Spent gas must leave a nitriding retort through the lid, and it should be drawn only after it has passed the work, which means from beneath the hood over which the fan throws fresh gas outward. Everything lies on one upright line 300 mm from the lid's axis; from the top of the lid's dish, the work ends 139 mm down, the hood's underside lies 117 mm down with a Ø26 mm hole, the dish is 8 mm thick with a Ø21.5 mm hole, the lid's cold top plate has a Ø32.2 mm hole from 200 to 206 mm up, and a threaded socket with a Ø21.5 mm recess takes the upper end between 299 and 304 mm. The gas, split ammonia at up to 580 °C or 6 m³/h of purging nitrogen, is nearly without pressure, the hot dish moves 3 mm outward under the top plate, and 60 are needed yearly.

The lower end matters most. It stands 5 mm below the hood's underside, so the pipe takes gas that has come up through the work. Ending above the hood, it would take gas that the fan has just sent out and that hasn't reached the work yet. There are still 17 mm to the top of the load.

From there one straight pipe, 426 mm long, runs through hood and dish into the socket's recess, with no joint inside the retort. It is 316, which stands the heat and the ammonia, sawn from 21.3 x 2.6 mm pipe that fits the holes in dish and socket.

The 16.1 mm bore passes the purge at 6 / 3600 / 0.000204 = 8 m/s, measured cold.

It is held by the dish and left free in the top plate. There it has 5.4 mm all round, of which the hot dish uses 3. Fixed to both, it would be bent at every heating.

The part in CadQuery (millimetres):

```python
"""Dip pipe. Its lower end lies on z = 0, 122 mm below the top of the lid's dish; DIP_Z (this end) and DIP_TOP (the socket's top) are heights above the furnace's foot."""

import cadquery as cq

PORT_H = 30
PORT_LAP = 5
PORT_PIPE_D = 21.3
PORT_PIPE_T = 2.6
DIP_Z, DIP_TOP = 1347, 1798  # the exhaust's pipe draws from under the hood, after the gas has passed the work
DIP_L = DIP_TOP - PORT_H + PORT_LAP - DIP_Z
outer = PORT_PIPE_D / 2
inner = PORT_PIPE_D / 2 - PORT_PIPE_T
height = DIP_L

result = cq.Workplane("XY").circle(outer).circle(inner).extrude(height)
```
